- Outer skin of a van's right front door.
- Datum: road under the front axle; x rearward, z up.
- Door opening (x, z): (432, 282), curving by (410, 500) to (333, 700); then (343, 1,387), (468, 1,402), (824, 1,902), (1,440, 1,902), (1,440, 282).
- The outer surface is issued with the body. At the rear edge it is flush with a sliding door: half width 985 at z 751, 949 at z 1,180, 819 at z 1,823.
- Fixed glass, bonded on outside, within x 575–1,300 and z 1,295–1,805.
- Bar handle: M6 feet at x 1,190 and 1,360, z 1,110; switch lead at x 1,207. Its grip is 19 to 38 mm above its feet and may stand at most 25 mm out of the door. The sliding door's handle follows at x 1,615, same height.
- Mirror: M6 at (524, 1,262) and (540, 1,305); two leads, 6 and 5 mm thick, together at (546, 1,276).
- Weather. 2,000 a year.

A doubly curved skin with recesses calls for a drawn panel. I choose 0.8 mm DC01; hinges and latches belong on the door's inner panel, so this sheet only has to hold its shape, the glass, the handle and the mirror.

The handle would stand 38 mm out of a plain skin. A dish 20 mm deep lowers it to 18 mm and still leaves 19 mm for fingers behind the grip. The dish is 112 mm high, its walls lean 25° for the draw, and it runs out through the rear edge so that it can continue into the sliding door.

A second field, 7 mm deep, stiffens the large area below. Over sharp edges the sheet would tear, so the bends of both recesses are rounded, at lip and foot, to an inner radius of 5 mm. The field's walls are about 8 mm long on the slant, and their two bends take up to 7 mm of that. I ask the sliding door's designer for the same radius in its dish, and the inner panel's designer to round its lip under the dish to at least 5 mm on the outside, as a sharp one would touch this sheet. The trimmed edge stays 3 mm inside the opening. The window is cut 18 mm inside the glass outline, which leaves a land for the adhesive.

Screws pass from inside through 7 mm holes. The mirror's two leads take 6 + 5 = 11 mm side by side. A 10 mm hole would be 1 mm too small for them, so theirs is 12 mm.

The model, in build123d:

```python
"""Right door skin."""

import math
from functools import cache, partial
from types import SimpleNamespace
from build123d import *

Y = Vector(0, 1, 0)
Z = Vector(0, 0, 1)


def sin(degrees):
    return math.sin(math.radians(degrees))


def cos(degrees):
    return math.cos(math.radians(degrees))


def grid(xs, ys):
    return [(x, y) for y in ys for x in xs]


def winding(points):
    return math.copysign(1, sum(p[0] * q[1] - p[1] * q[0] for p, q in zip(points, points[1:] + points[:1])))


def profile(points, radius=0):
    """A face in XY. A corner is (x, y) or (x, y, its radius); (x, y, "arc") is the middle of an arc between its neighbours."""
    nodes, points = [], points if winding(points) > 0 else points[::-1]
    for k, p in enumerate(points):
        before, after, r = points[k - 1], points[(k + 1) % len(points)], p[2] if len(p) > 2 else radius
        here = Vector(*p[:2])
        a, b = (Vector(*before[:2]) - here).normalized(), (Vector(*after[:2]) - here).normalized()
        half = a.get_angle(b) / 2
        if r == "arc" or not r or half > 89.9 or "arc" in (before[-1], after[-1]):
            nodes.append((here, r == "arc"))
        else:
            leg = r * cos(half) / sin(half)
            nodes += [(here + a * leg, False), (here + (a + b).normalized() * (r / sin(half) - r), True), (here + b * leg, False)]
    edges = []
    for k, (p, middle) in enumerate(nodes):
        q, next_middle = nodes[(k + 1) % len(nodes)]
        if middle:
            o = nodes[k - 1][0]
            edges.append(Edge.make_three_point_arc(o, p, q) if (p - o).cross(q - o).length > 0.01 * (q - o).length else Edge.make_line(o, q))
        elif not next_middle and (q - p).length > 1e-6:
            edges.append(Edge.make_line(p, q))
    return Face(Wire(edges))


def grown(points, by):
    """The outline moved outward."""
    turn, out = winding(points), []
    for k, p in enumerate(points):
        a, b = (Vector(*p[:2]) - Vector(*points[k - 1][:2])).normalized(), (Vector(*points[(k + 1) % len(points)][:2]) - Vector(*p[:2])).normalized()
        q = Vector(*p[:2]) + (a + b).cross(Z) * (turn * by / (1 + a.dot(b)))
        out.append((q.X, q.Y, *(max(r + by * math.copysign(1, a.cross(b).Z * turn), 0.5) if r else 0 for r in p[2:])))
    return out


def oblong(x0, x1, y0, y1, radius=0):
    return [(x0, y0, radius), (x1, y0, radius), (x1, y1, radius), (x0, y1, radius)]


def prism(outline, plane, low, high, radius=0):
    return Solid.extrude(plane.offset(low) * profile(outline, radius), plane.z_dir * (high - low))


def aim(origin, z_dir, x_dir=None):
    return Plane(Vector(origin), x_dir=x_dir, z_dir=Vector(z_dir)).location


def hand(point, side):
    """A point or direction of the right side, on either side."""
    x, y, z = point
    return Vector(x, side * y, z)


def left(part):
    with BuildPart() as other:
        add(part.mirror(Plane.XZ), clean=False)
    return other.part


DRAFT = 1.5


def drafted(outline, plane, low, high, lean=DRAFT):
    """The outline at low, narrowing to high by the draft."""
    face = plane.offset(low) * profile(outline)
    return Solid.extrude_taper(face if face.normal_at().dot(plane.z_dir) * (high - low) > 0 else -face, plane.z_dir * (high - low), lean)


SKIN, BOND, GAP = 0.8, 0.04, 4  # sheet; what lies between faces that are welded or bonded; shut lines
SIDE_FOOT, SIDE_LEAN, SIDE_ARCS = (950, 250), -8, [(3600, 0), (2600, 9.5), (9400, 13.5), (135, 90)]
B_SEAM = 1440


def side_point(lean, depth=0):
    (y, z), start = SIDE_FOOT, SIDE_LEAN
    for radius, end in SIDE_ARCS:
        stop = min(lean, end)
        y, z, start = y + radius * (cos(stop) - cos(start)), z + radius * (sin(stop) - sin(start)), stop
    return y - depth * cos(lean), z - depth * sin(lean)


def side_lean(z, depth=0):
    """The lean of the side where it is this high."""
    low, high = SIDE_LEAN, 90
    for _ in range(50):
        middle = (low + high) / 2
        low, high = (middle, high) if side_point(middle, depth)[1] < z else (low, middle)
    return low


ROOF = side_point(90)[1]
WATERLINES = [
    (150, 0, -868, 135, 150, 908, 934, 932),
    (260, 0, -872, 135, 150, 918, 953, 953),
    (400, 0, -874, 135, 150, 926, 970, 970),
    (600, 0, -876, 135, 150, 932, 984, 984),
    (760, 0, -876, 135, 150, 934, 986, 986),
    (835, 10, -858, 130, 155, 932, 984, 984),
    (900, 60, -800, 120, 170, 924, 977, 977),
    (980, 130, -706, 108, 190, 908, 960, 961),
    (1040, 190, -626, 98, 205, 884, 938, 941),
    (1062, 205, -590, 85, 210, 858, 920, 934),
    (1080, 205, -566, 75, 215, 836, 900, 931),
    (1140, 200, -562, 75, 220, 832, 892, 921),
    (1200, 195, -548, 75, 225, 826, 884, 911),
    (1240, 190, -508, 90, 225, 820, 877, 904),
    (1275, 185, -430, 135, 200, 815, 871, 899),
    (1305, 170, -345, 190, 140, 812, 866, 896),
    (1400, 130, -215, 185, 120, 803, 853, 885),
    (1600, 60, 48, 165, 110, 782, 824, 858),
    (1800, 5, 326, 135, 105, 756, 790, 826),
    (1862, 0, 420, 125, 105, 744, 772, 809),
    (1900, 0, 485, 118, 105, 716, 742, 775),
    (ROOF, 0, 570, 105, 105, 670, 706, 722),
    (ROOF, 0, 700, 80, 105, 630, 662, 668),
    (ROOF, 0, 840, 50, 105, 590, 614, 618)]
CAB_END, CAB_COLUMNS, CAB_ROWS = B_SEAM + 20, 9, len(WATERLINES) - 2
SHOULDER, BROW = [0, 0, 0, 0, 0, 16, 16, 16, 0, 0], [0, 0, 0, 0, 0, 14, 28, 0, 0, 0]


def spline(points, t):
    """A cubic B-spline that ends on its first and last point."""
    k = min(max(int(t), 0), len(points) - 2)
    f, b, c = t - k, points[k], points[k + 1]
    a = points[k - 1] if k else [2 * p - q for p, q in zip(b, c)]
    d = points[k + 2] if k < len(points) - 2 else [2 * q - p for p, q in zip(b, c)]
    w = ((1 - f) ** 3, 3 * f ** 3 - 6 * f * f + 4, -3 * f ** 3 + 3 * f * f + 3 * f + 1, f ** 3)
    return [(w[0] * p + w[1] * q + w[2] * r + w[3] * s) / 6 for p, q, r, s in zip(a, b, c, d)]


@cache
def waterline(v):
    z, rise, nose, sweep, corner, front, door, side = spline(WATERLINES, v)
    turn = nose + sweep
    start = turn + corner
    span = CAB_END - start
    plan = [(nose + 0.1 * sweep, -0.3 * front), (nose - 0.05 * sweep, 0), (nose + 0.1 * sweep, 0.3 * front), (nose + 0.42 * sweep, 0.6 * front), (nose + 0.8 * sweep, front - corner), (turn + 0.1 * corner, front - 0.15 * corner),
            (start, front + 0.15 * (door - front)), (start + 0.15 * span, front + 0.65 * (door - front)), (start + 0.4 * span, door), (start + 0.7 * span, (door + 5 * side) / 6), (CAB_END, side)]
    return [(x, y, z + rise * max((x - turn) / (CAB_END - turn), 0)) for x, y in plan]


@cache
def cab_frame(u, v):
    """Point and outward normal: u runs from the middle of the nose to the rear (negative on the left), v up through the waterlines."""
    def point(u, v):
        x, y, z = spline(waterline(v), abs(u) + 1)
        return Vector(x, math.copysign(y, u), z)
    return point(u, v), (point(u, v + 0.001) - point(u, v - 0.001)).cross(point(u + 0.001, v) - point(u - 0.001, v)).normalized()


def creases(u, v):
    """The shoulder's edge lies on waterline 9, the brow's on 12."""
    shoulder = max(v - 7, 0) ** 2 / 4 if v < 9 else max(10 - v, 0)
    brow = max(v - 10, 0) ** 2 / 4 if v < 12 else max(1 - (v - 12) ** 2 / 9, 0)
    return math.copysign(spline(list(zip(SHOULDER)), abs(u))[0] * shoulder + spline(list(zip(BROW)), abs(u))[0] * brow, u)


def cab_point(u, v, depth=0, sink=0):
    point, normal = cab_frame(u, v)
    return point - normal * depth + Y * (creases(u, v) - sink)


def poles(a, b, c, d):
    """Of the cubic through four evenly spaced points."""
    return [a, (b * 18 - a * 5 - c * 9 + d * 2) / 6, (c * 18 - d * 5 - b * 9 + a * 2) / 6, d]


def cab_edge(start, end, depth, sink=0):
    return poles(*(cab_point(start[0] + (end[0] - start[0]) * k / 3, start[1] + (end[1] - start[1]) * k / 3, depth, sink) for k in range(4)))


def cab_tiles(patch, depth, sink=0):
    u0, u1, v0, v1 = patch
    return [Face.make_bezier_surface([poles(*column) for column in zip(*(cab_edge((u, v + k / 3), (u + 1, v + k / 3), depth, sink) for k in range(4)))]) for u in range(u0, u1) for v in range(v0, v1)]


def cab_rim(patch):
    """The four sides of a patch (bottom, rear or right, top, front or left), each as its steps."""
    u0, u1, v0, v1 = patch
    return [[((u, v0), (u + 1, v0)) for u in range(u0, u1)], [((u1, v), (u1, v + 1)) for v in range(v0, v1)], [((u + 1, v1), (u, v1)) for u in range(u1 - 1, u0 - 1, -1)], [((u0, v + 1), (u0, v)) for v in range(v1 - 1, v0 - 1, -1)]]


def cab_lid(steps, depth):
    edges = [Edge.make_bezier(*cab_edge(*step, depth)) for step in steps]
    return Face(Wire([*edges, Edge.make_line(edges[-1] @ 1, edges[0] @ 0)]))


def cab_slab(patch, outer, inner, sink=0):
    """A patch (first and last u, first and last v) between two depths; one that runs all round the top takes the flat roof with it."""
    sides, faces = cab_rim(patch), cab_tiles(patch, outer) + cab_tiles(patch, inner, sink)
    if patch[:2] == (-CAB_COLUMNS, CAB_COLUMNS) and patch[3] == CAB_ROWS:
        top = sides.pop(2)
        faces += [cab_lid(top, outer), cab_lid(top, inner), Face.make_bezier_surface([[cab_point(u, CAB_ROWS, d) for u in patch[:2]] for d in (outer, inner)])]
    return Solid(Shell(faces + [Face.make_bezier_surface([cab_edge(*step, outer), cab_edge(*step, inner, sink)]) for side in sides for step in side]))


@cache
def cab_find(depth, **known):
    """The point and normal at this depth that has two given coordinates (x=, y=, z=)."""
    miss = lambda u, v: [tuple(cab_point(u, v, depth))["xyz".index(name)] - value for name, value in known.items()]
    u, v = min(grid([k / 2 for k in range(1, 2 * CAB_COLUMNS)], [k / 2 for k in range(1, 2 * CAB_ROWS)]), key=lambda p: math.hypot(*miss(*p)))
    for _ in range(8):
        (e, f), (a, c), (b, d) = miss(u, v), miss(u + 0.001, v), miss(u, v + 0.001)
        a, b, c, d = a - e, b - e, c - f, d - f
        u, v = u - 0.001 * (e * d - f * b) / (a * d - b * c), v - 0.001 * (a * f - c * e) / (a * d - b * c)
    near = lambda du, dv: cab_point(u + du, v + dv) - cab_point(u - du, v - dv)
    return cab_point(u, v, depth), near(0, 0.001).cross(near(0.001, 0)).normalized()


def on_side(x, z, depth=0, sink=0, side=1):
    """A place on the side, or under it: Z out of the skin."""
    if x < B_SEAM:
        point, normal = cab_find(0, x=x, z=z)
    else:
        lean = side_lean(z)
        point, normal = Vector(x, *side_point(lean)), Vector(0, cos(lean), sin(lean))
    return aim(hand(point - normal * depth - Y * sink, side), hand(normal, side), hand(normal.cross(Z), side))


def side_view(outline, inboard=300):
    """What an outline in (x, z) covers on the right side."""
    return prism(outline, Plane.XZ, -1200, -inboard)


def panel(skin, trims, top=0, gauge=SKIN, dents=(), windows=(), holes=(), side=1):
    """A pressing or moulding: the skin from top, one gauge thick, trimmed. Dents and windows are seen from the side; holes are (place, diameter)."""
    return SimpleNamespace(skin=skin, trims=trims, top=top, gauge=gauge, dents=dents, windows=windows, holes=holes, side=side)


def dent(outline, sink, y, draft=30, reach=35, island=None):
    """A floor that lies sink further inboard than the skin, within walls that lean by the draft and have the outline at y."""
    def walls(by):
        over = reach * math.tan(math.radians(draft))
        cone = drafted(grown(outline, by / cos(draft) + over), Plane.XZ, -y - reach, reach + sink - y, draft)
        return cone - drafted(grown(island, over - by / cos(draft)), Plane.XZ, reach + sink + 1 - y, -y - reach - 1, draft) if island else cone
    return walls, sink


def hollows(form, by=0, start=-5):
    """The rooms of a panel's dents, widened."""
    return [form.skin(form.top + start, form.top + by, sink) & walls(by) for walls, sink in form.dents]


def pin(at, diameter, low, high):
    return at * Solid.make_cylinder(diameter / 2, high - low, Plane.XY.offset(low))


def shaped(form, *features):
    with BuildPart() as part:
        add(form.skin(form.top, form.top + form.gauge), clean=False)
        for floor in hollows(form, form.gauge, form.gauge / 2):
            add(floor, clean=False)
        for room in hollows(form):
            add(room, mode=Mode.SUBTRACT, clean=False)
        for trim in form.trims:
            add(trim, mode=Mode.INTERSECT, clean=False)
        if features:
            add(list(features), clean=False)
        if form.windows or form.holes:
            add([*map(side_view, form.windows), *(pin(at, d, -6, 6) for at, d in form.holes)], mode=Mode.SUBTRACT, clean=False)
    return part.part if form.side > 0 else left(part.part)


def cab(*patch):
    return partial(cab_slab, patch)


SKIRT = 285
EAVE = 1902
DOOR_EDGE = [(333, 712), (343, 1387), (468, 1402), (824, EAVE)]
DOOR_PANE = [(575, 1295, 20), (1165, 1325, 200), (1285, 1440, 120), (1300, 1805, 50), (835, 1800, 40), (575, 1410, 60)]
PANE_LAP = 18
HANDLE_Z, HANDLE_SINK = 1110, 20


def handle_dish(x0, x1, wider=0):
    return dent(grown(oblong(x0, x1, HANDLE_Z - 56, HANDLE_Z + 56, 44), wider), HANDLE_SINK, 958, 25, 20)


def low_recess(x0, x1, x2):
    """The shallow field in a door, from x0 at the front to x1 above and x2 below."""
    return dent([(x0 + 25, 383, 70), (x2, 385, 70), (x1, 708, 70), (x0, 695, 70)], 7, 972)


def inset(outline, by=GAP / 2):
    """A panel's outline within its shut lines."""
    moved = grown([p[:2] for p in outline], -by)
    return [(*q, *p[2:]) for p, q in zip(outline, moved)]


DOOR_SKIN = cab(5, 9, 1, 21)
INNER_REAR = B_SEAM - 6
FRONT_DOOR, FRONT_INNER = (inset([(432, SKIRT - 3), (410, 500, "arc"), (333, 700), *DOOR_EDGE[1:], (rear, EAVE), (rear, SKIRT - 3)], 3) for rear in (B_SEAM, INNER_REAR))
DISH = (1125, 1770)
HANDLE_POSTS = (-85, 85)
HANDLE_LEAD = -68
MIRROR_SCREWS = [(524, 1262), (540, 1305)]
MIRROR_LEAD = (546, 1276)


def handle_at(x, z=HANDLE_Z, sink=HANDLE_SINK, depth=-BOND, posts=HANDLE_POSTS):
    front, rear = (on_side(x + dx, z, depth, sink) for dx in posts)
    along, out = (rear.position - front.position).normalized(), on_side(x, z).z_axis.direction
    return aim((front.position + rear.position) / 2, out - along * out.dot(along), along)


def spaced(at, offsets):
    return [at * Pos(x, 0) for x in offsets]


DOOR_HANDLE = handle_at(1275)


def door_skin(skin, outline, pane, handle, dents=(), holes=(), side=1):
    return panel(skin, [side_view(outline)], dents=dents, windows=[grown(pane, -PANE_LAP)], holes=[*((at, 7) for at in spaced(handle, (*HANDLE_POSTS, HANDLE_LEAD))), *holes], side=side)


def door_dish(side, wider=0):
    return handle_dish(DISH[0], DISH[1] if side > 0 else 1497, wider)


def front_door_form(side):
    holes = [*((on_side(*p), 7) for p in MIRROR_SCREWS), (on_side(*MIRROR_LEAD), 12)]  # leads of 6 and 5, side by side
    return door_skin(DOOR_SKIN, FRONT_DOOR, DOOR_PANE, DOOR_HANDLE, [door_dish(side)] + [low_recess(490, 1360, 1365)] * (side > 0), holes, side)


BEND = 5  # inner radius of the recesses' bends


def bends(part, hollow):
    """The sharp edges of the recesses' leaning walls, at lip and foot: the hollow ones, or the others."""
    faces, edges = part.faces(), []
    borders = [(face, edge) for face in faces for edge in face.edges()]
    walls = [face for kind in (GeomType.PLANE, GeomType.CONE) for face in faces.filter_by(kind) if abs(face.normal_at().Y) > 0.1]
    for wall in walls:
        for edge in wall.edges():
            p = edge @ 0.5
            if any(edge.is_same(other) and abs(face.normal_at(p).Y) > 0.8 for face, other in borders):
                foot = on_side(p.X, p.Z).position.Y - p.Y > 3
                if (foot == (wall.normal_at(p).Y > 0)) == hollow:
                    edges.append(edge)
    return edges


def rounded(part):
    """The hollow side of each bend comes first, so that the outer radius doesn't cut through the sheet."""
    solid = part.solid()
    solid = solid.fillet(BEND, bends(solid, True))
    return solid.fillet(BEND + SKIN, bends(solid, False))


@cache
def make_right_door_skin():
    return rounded(shaped(front_door_form(1)))


result = make_right_door_skin()
```
